- Protects the paint at the foot of a wall where a sample rack slides past. One is needed at each side of the bay.
- Datum: the wall's foot on the base plate, at the housing's front.
- Rack: 400 mm long; its side runs 2.5 mm from the wall, with 0.4 mm of play to each side on its guide, its underside 5 mm above the plate, and its lower edge is rounded to 3 mm.
- The wall is part of a weldment and may stand up to 2 mm nearer.
- At one side of the bay, the wall's front edge is rounded over the first 4 mm.
- Water, acid drips and daily wiping.
- The wall is painted and closed behind; nothing may stand out toward the rack.
- 400 a year.

Of the 2.5 mm beside the rack, the weldment may use up 2. That leaves 0.5 mm, which is the strip's thickness. The tape behind it adds 0.05 mm, so at worst the strip pushes the rack aside by that much, and the guide's play of 0.4 mm allows it.

So thin a strip has to be hard and must not rust under drips, hence 316 stainless, laser-cut and passivated. A plastic strip of 0.5 mm would wear through sooner against a metal rack. Screw heads would stand out, so the strip has no holes and is held by transfer tape 0.05 mm thick.

It is 12 mm high. The rack's flat side begins 8 mm above the base plate, over its rounded edge, so 4 mm of the strip face it. The strip starts 4 mm behind the front, where the wall is flat, and ends at 400 mm with the rack. Corners have a 1 mm radius, so that a cloth doesn't catch. The same piece serves both sides.

CAD program (build123d, mm):

```python
"""Rub strip. Keeps the outer racks off the housing's paint."""

import math
from build123d import *

skin_t = 2
rack_l = 400
rub_t, rub_h = 0.5, 12


def YZ(x):
    return Plane.YZ.offset(x)


def outline(corners, mode=Mode.ADD):
    """A polygon; a third number rounds that corner."""
    ends = []
    for before, here, after in zip(corners[-1:] + corners[:-1], corners, corners[1:] + corners[:1]):
        p, r = Vector(*here[:2]), here[2] if len(here) > 2 else 0
        a, b = (Vector(*before[:2]) - p).normalized(), (Vector(*after[:2]) - p).normalized()
        half = math.radians(a.get_angle(b)) / 2
        reach = r / math.tan(half)
        ends.append((p + a * reach, p + (a + b).normalized() * (r / math.sin(half) - r) if r else None, p + b * reach))
    edges = []
    for (start, middle, end), (following, _, _) in zip(ends, ends[1:] + ends[:1]):
        if middle is not None:
            edges.append(Edge.make_three_point_arc(start, middle, end))
        if (following - end).length > 1e-6:
            edges.append(Edge.make_line(end, following))
    face = Face(Wire(edges))
    add(face if face.normal_at().Z > 0 else -face, mode=mode)


def rectangle(us, vs, r=0, mode=Mode.ADD):
    outline([(us[0], vs[0], r), (us[1], vs[0], r), (us[1], vs[1], r), (us[0], vs[1], r)], mode)


with BuildPart() as p:
    with BuildSketch(YZ(0)):
        rectangle((2 * skin_t, rack_l), (0, rub_h), 1)
    extrude(amount=rub_t)

result = p.part
```
